Inside a flat mains-powered audio unit, one bracket stands between the transformer and the sound board. Millimetres: x from the case's centre plane, y from the front, height h from the steel floor.
- Carry two of the four M4 screws of a 520 g transformer, at x 78, y 54 and 106, mounting face at h 12. Its windings hang lower from x 87 on.
- Carry the board's corner, M3 at x 62, y 272, underside at h 6. The board's edge is at x 67.
- Fix to M3 holes in the floor at x 62, y 35, 100 and 158, and in the rear wall (inner face y 282) at x 62, h 16.
- Screen the board from mains leads that run up to h 29 between y 121 and 178. Low-voltage leads cross at y 184, h 26.
- Clear a heat sink at x 35 to 68, y 197 to 261. The roof is at h 38.5.
- 4,000 a year.

Every job lies along one line between transformer and board, so a single upright web at x 70 to 71 can do them all. I make it from 1 mm galvanised steel, which needs no paint and earths through its screws. A progressive die pierces and blanks it, and a press brake folds it.

At the front, a 15 mm flange turns right at h 12 under the transformer and stops 2 mm short of the windings. The foot turns left under the board, and ends at y 166, well before the heat sink.

From y 121 to 178 the web rises to h 34, above the mains leads. Behind that it drops to h 12, so the low-voltage leads cross freely. At the rear a shelf takes the board's corner, and a tab from it meets the rear wall and steadies the long web.

Drawn, tapped collars give the threads more length than the sheet alone. Two 4 mm holes in the web serve the die's pilots.

The part in CadQuery (millimetres):

```python
"""Centre bracket. A rail under the transformer, a shield beside it, a low wall past the heat sink, a shelf under the main board, a tab on the rear wall.

z counts from the underside of the case's feet: the floor's inside face, h 0, lies at z 6."""

import cadquery as cq

DEPTH = 283
T, BEND_R = 1, 1  # sheet and inside bend radius
FOOT_H = 5
FLOOR = FOOT_H + T  # inside face
REAR = DEPTH - T  # inside face of the rear wall
BEND = BEND_R + T
RELIEF, SETBACK = 1.5, BEND + 0.5  # slit beside a flange; an edge that ends short of a bend
COLLAR = {3: 1.1, 4: 1.2}
SHORT_SPACER = 6
CORE_SPACER = 12
MAIN_Z = FLOOR + SHORT_SPACER
SHELF_SCREW = (62, 272)
CORE_X = 110
CORE_Y = 80
CORE_PITCH = (64, 52)
CORE_Z = FLOOR + CORE_SPACER
RAIL_HOLES = [(CORE_X - CORE_PITCH[0] / 2, CORE_Y + k * CORE_PITCH[1] / 2) for k in (-1, 1)]
RAIL_X, RAIL_W, RAIL_Y, SHIELD_Y, SHIELD_TOP, SHELF_Y = 70, 15, 28, (121, 178), FLOOR + 34, 266
RAIL_SCREWS, RAIL_TAB = [(62, y) for y in (35, 100, 158)], (62, FLOOR + 16)


def slab(x, y, z):
    """A box between pairs of coordinates."""
    return cq.Workplane("XY", origin=(x[0], y[0], z[0])).box(x[1] - x[0], y[1] - y[0], z[1] - z[0], centered=False)


def folded(plane, corners, length, t=T, r=BEND_R):
    """A sheet with one square bend, from the three corners of its middle line."""
    start, bend, end = [cq.Vector(*c) for c in corners]
    a, b = start - bend, end - bend
    u, v = a.normalized(), b.normalized()

    def at(i, j):
        """The point i along the first leg and j along the second, from the bend."""
        p = bend + u * i + v * j
        return p.x, p.y

    h = t / 2
    return (
        plane.moveTo(*at(a.Length, h))
        .lineTo(*at(h + r, h))
        .tangentArcPoint(at(h, h + r), relative=False)
        .lineTo(*at(h, b.Length))
        .lineTo(*at(-h, b.Length))
        .lineTo(*at(-h, h + r))
        .tangentArcPoint(at(h + r, -h), relative=False)
        .lineTo(*at(a.Length, -h))
        .close()
        .extrude(length)
    )


def collars(body, plane, places, d, side=1):
    """Tapped collars that rise from the plane, along its normal or (side=-1) against it."""
    rims = plane.pushPoints(places).circle((d + T) / 2).extrude(side * COLLAR[d])
    bores = plane.pushPoints(places).circle(d / 2).extrude(COLLAR[d], both=True)
    return body.union(rims).cut(bores)


web, foot, shelf, tab = RAIL_X + T / 2, FLOOR + T / 2, MAIN_Z - T / 2, REAR - T / 2
right, left, gap, root = RAIL_X + RAIL_W, RAIL_X + T - RAIL_W, 2 * RELIEF, MAIN_Z - SETBACK - 0.5

bracket = cq.Workplane("XY")
for front, rear, corners in (
    (RAIL_Y, SHIELD_Y[1] - 12, [(left, foot), (web, foot), (web, root)]),
    (RAIL_Y, SHIELD_Y[0] - gap, [(web, root), (web, CORE_Z - T / 2), (right, CORE_Z - T / 2)]),
    (SHELF_Y, DEPTH - T - SETBACK, [(web, FLOOR), (web, shelf), (left, shelf)]),
):
    bracket = bracket.add(folded(cq.Workplane("XZ", origin=(0, front, 0)), corners, front - rear))

bracket = (
    bracket.combine()
    .union(slab((RAIL_X, RAIL_X + T), SHIELD_Y, (root, SHIELD_TOP)))
    .union(slab((RAIL_X, RAIL_X + T), (SHIELD_Y[1], SHELF_Y - RELIEF), (root, CORE_Z)))
    .union(slab((RAIL_X, RAIL_X + T), (SHIELD_Y[1] - 12 + gap, SHELF_Y), (FLOOR, root)))
    .union(
        folded(
            cq.Workplane("YZ", origin=(left, 0, 0)),
            [(SHELF_Y, shelf), (tab, shelf), (tab, RAIL_TAB[1] + 6)],
            RAIL_W - SETBACK,
        )
    )
)

# for the die's pilots
pilots = (
    cq.Workplane("YZ", origin=(web, 0, 0))
    .pushPoints([(y, CORE_Z) for y in (SHIELD_Y[0] + 10, SHIELD_Y[1] - 10)])
    .circle(4 / 2)
    .extrude(2 * T, both=True)
)
bracket = bracket.cut(pilots)

bracket = collars(bracket, cq.Workplane("XY", origin=(0, 0, FLOOR + T)), RAIL_SCREWS, 3)
bracket = collars(bracket, cq.Workplane("XY", origin=(0, 0, MAIN_Z - T)), [SHELF_SCREW], 3, side=-1)
bracket = collars(bracket, cq.Workplane("XZ", origin=(0, REAR - T, 0)), [RAIL_TAB], 3)
bracket = collars(bracket, cq.Workplane("XY", origin=(0, 0, CORE_Z - T)), RAIL_HOLES, 4, side=-1)

result = bracket
```
